Base of the cabinet under a loading machine. Datum: floor, cabinet's middle; x right, y to the rear.

- Carries four 40 mm square posts on a level face 160 mm above the floor, centred at x ±212, y -274 and x ±170, y 170.
- Cabinet walls also stand on that face: sides at x ±237, front at y -315, rear at y 300.
- Rests on four foot plates, 60 (x) x 40 (y) x 20 mm, undersides 70 mm above the floor, centred at x ±229, y -296 and y 281. Levelling feet screw into them from below.
- Load: machine of 345 kg, centre of mass 100 mm inside the left feet. On an uneven floor one foot may take 2.7 kN.
- Coolant drips; hands touch the lower edge.
- 120 a year.

The load leaves through feet near the corners. The front posts stand close to them, but the rear posts stand 131 mm ahead of the rear side, on open deck that would give under them. The load there comes down the cabinet's side walls instead, which are welded to the deck 25 mm inside the plinth's sides. So a flat deck with four deep sides does the job. I fold it from one 4 mm mild steel blank, laser-cut, which needs no tooling at 120 a year.

The sides stand right against the foot plates: 229 + 30 + 4 gives a half width of 263 mm, and the same sum gives 625 mm front to rear. They reach from the deck at 160 mm down to 70 mm, level with the plates' undersides. Each plate can then be welded to two walls. Under 2.7 kN the walls see 2,700/(100 x 4) = 7 MPa on average. The foot pushes beside both walls, so each takes half the load at the far end of its weld, and the end of the shorter weld sees 4 x 1,350/(40 x 4) = 34 MPa. The half in the front or rear side goes nearly straight up into the cabinet wall above it. The half in the left or right side comes in near one end of a cabinet side wall, 590 mm long, so the deck bends most at that end, with 4 x 6 x 1,350 x 25/(590 x 4 x 4) = 86 MPa. Mild steel yields at 235 MPa, so stiffness and welding set the thickness, not strength.

The folded sides run 3.7 mm past the deck's edges, so that neighbours come within about 0.4 mm at the corners and weld shut easily. The bends stop at the deck's edges, which leaves an opening about 4 mm square at each upper corner: fill it with weld and grind it smooth before coating, or coolant runs through. The deck has no other holes for coolant to pass. Its level face ends at y -312 and 297, so the cabinet's front and rear walls stand over the start of the bends, with a gap for the weld to fill: up to 0.6 mm at the front, and 1 mm at the rear, where the wall leans and starts 0.5 mm higher. The lower edge is broken before powder coating.

The model, in build123d:

```python
"""Plinth. x and y are the brief's; z = 0 is the deck's underside, 156 mm above the floor."""

import math
from build123d import *

UP = (0, 0, 1)
PLINTH_HALF, PLINTH_FRONT, PLINTH_BACK, PLINTH_LOW, PLINTH_TOP, PLINTH_T = 263, -320, 305, 70, 160, 4


def outline(points):
    """A polygon in the open sketch, whichever way round its points go."""
    turn = sum(a[0] * b[1] - a[1] * b[0] for a, b in zip(points, [*points[1:], points[0]]))
    Polygon(*(points if turn > 0 else points[::-1]), align=None)


def prism(points, plane, amount, mode=Mode.ADD):
    with BuildSketch(plane) as section:
        outline(points)
    extrude(section.sketch, amount=amount, dir=plane.z_dir, mode=mode)


def flange(a, b, t, *legs, ears=0, trim=(0, 0)):
    """Bends legs from the edge a to b of a sheet on z = 0 that lies right of it; the inside radius is t.
    A leg is (angle, straight length), up if positive, and may end in its own outline (along the edge, outward)."""
    way = (Vector(b) - Vector(a)).normalized()
    span = (Vector(b) - Vector(a)).length - sum(trim)
    frame = Location(Plane(Vector(a) + way * trim[0], x_dir=way, z_dir=UP))
    for angle, length, *shape in legs:
        pivot = 2 * t if angle > 0 else -t
        with BuildSketch(Plane(frame * Rot(90, 0, 0))) as edge:
            Rectangle(span, t, align=Align.MIN)
        hinge = Plane(frame * Pos(0, 0, pivot))
        revolve(edge.sketch, axis=Axis(hinge.origin, hinge.x_dir * math.copysign(1, angle)), revolution_arc=abs(angle))
        frame *= Pos(0, 0, pivot) * Rot(angle, 0, 0) * Pos(0, 0, -pivot)
        prism(shape[0] if shape else [(-ears, 0), (span + ears, 0), (span + ears, length), (-ears, length)], Plane(frame), t)
        frame *= Pos(0, length, 0)


def rectangle(x0, x1, y0, y1):
    """Corners clockwise, the left side first."""
    return [(x0, y0), (x0, y1), (x1, y1), (x1, y0)]


def sides_of(points):
    return list(zip(points, [*points[1:], points[0]]))


bend = 2 * PLINTH_T
deck = rectangle(bend - PLINTH_HALF, PLINTH_HALF - bend, PLINTH_FRONT + bend, PLINTH_BACK - bend)
with BuildPart() as plinth:
    prism(deck, Plane.XY, PLINTH_T)
    for a, b in sides_of(deck):
        flange(a, b, PLINTH_T, (-90, PLINTH_TOP - PLINTH_LOW - bend), ears=PLINTH_T - 0.3)

result = plinth.part
```
